A small motor raises and lowers a bar with two probes, one of glass and one of plastic, through a rack of module 1, 20 degrees, 10 mm wide, and 150 gears a year are needed to join them. From the motor's flange, the rack lies between 16 and 26 mm out, the 5 mm shaft with its 0.5 mm flat is 24 mm long, and a carriage plate 8 mm thick with a 22.1 mm bore surrounds its root; the shaft's axis can be set 8 to 9 mm from the rack's reference line. The rack must get a 50 N peak from 0.42 N m and run at 120 mm/s, the brake acts through the same teeth, and water may splash up.

Torque limits the size. Sixteen teeth of module 1 give a radius of 8 mm, so 50 N takes 0.40 N m; seventeen would take 0.425, more than the motor has. One turn moves the bar 50 mm, so 120 mm/s is only 143 rpm.

Sixteen teeth would be slightly undercut, so I shift the profile outward by 0.3 mm, which also thickens the roots. The shaft then sits 8.3 mm from the rack's line. Tooth stress is about 50 / (10 x 1 x 0.3), or 17 MPa, so plain stainless steel 304 is strong enough and doesn't rust.

The blank is turned and reamed in one clamping, so its bore and outside run true. The hub is 13.5 mm across, just under the 14.1 mm root circle, and the hob runs out over it freely. It is 11 mm long, which puts the axis of the M3 set screw 4.5 mm beyond the carriage plate, where a key reaches it. The screw bears on the shaft's flat.

CAD program (CadQuery, mm):

```python
"""Pinion. Its origin is the hub's end, 5 mm out from the motor's flange, and z points away from the motor; a tooth points along x."""

import math
import cadquery as cq

LEAD_IN = 0.4
NEMA17 = (42.3, 40, 31, 22, 2, 5, 24)
MODULE = 1
PINION_TEETH = 16
PINION_SHIFT = 0.3
PINION_W = 10
PINION_HUB = (13.5, 11)
BACKLASH = 0.08
PINION_SCREW_Z = 7.5


def reamed(body, d, lead=LEAD_IN):
    """A close hole with a lead-in."""
    body = body.faces("<Z").workplane(origin=(0, 0, 0)).hole(d)
    return body.faces("<Z").edges(cq.selectors.RadiusNthSelector(0)).chamfer(lead)


pitch_r, angle = MODULE * PINION_TEETH / 2, math.radians(20)
base_r, tip_r, root_r = pitch_r * math.cos(angle), pitch_r + MODULE * (1 + PINION_SHIFT), pitch_r - MODULE * (1.25 - PINION_SHIFT)
involute = lambda r: math.tan(math.acos(base_r / r)) - math.acos(base_r / r)
half = (math.pi * MODULE / 2 + 2 * PINION_SHIFT * MODULE * math.tan(angle) - BACKLASH) / (2 * pitch_r) + involute(pitch_r)
radii = [base_r + (tip_r - base_r) * k / 4 for k in range(5)]
flank = [(r * math.cos(half - involute(r)), r * math.sin(half - involute(r))) for r in radii]
root = ((root_r - 0.2) * math.cos(half), (root_r - 0.2) * math.sin(half))
tooth = (
    cq.Workplane("XY", origin=(0, 0, PINION_HUB[1]))
    .moveTo(root[0], -root[1])
    .lineTo(flank[0][0], -flank[0][1])
    .spline([(u, -v) for u, v in flank[1:]], includeCurrent=True)
    .threePointArc((tip_r, 0), flank[-1])
    .spline(flank[-2::-1], includeCurrent=True)
    .lineTo(*root)
    .close()
    .extrude(PINION_W)
)

pinion = (
    cq.Workplane("XY")
    .circle(PINION_HUB[0] / 2)
    .extrude(PINION_HUB[1])
    .union(cq.Workplane("XY", origin=(0, 0, PINION_HUB[1])).circle(root_r).extrude(PINION_W))
)
for k in range(PINION_TEETH):
    pinion = pinion.union(tooth.rotate((0, 0, 0), (0, 0, 1), 360 * k / PINION_TEETH))
pinion = reamed(pinion, NEMA17[5])
pinion = pinion.cut(cq.Workplane("YZ", origin=(0, 0, PINION_SCREW_Z)).circle(3 / 2).extrude(PINION_HUB[0]))

result = pinion
```
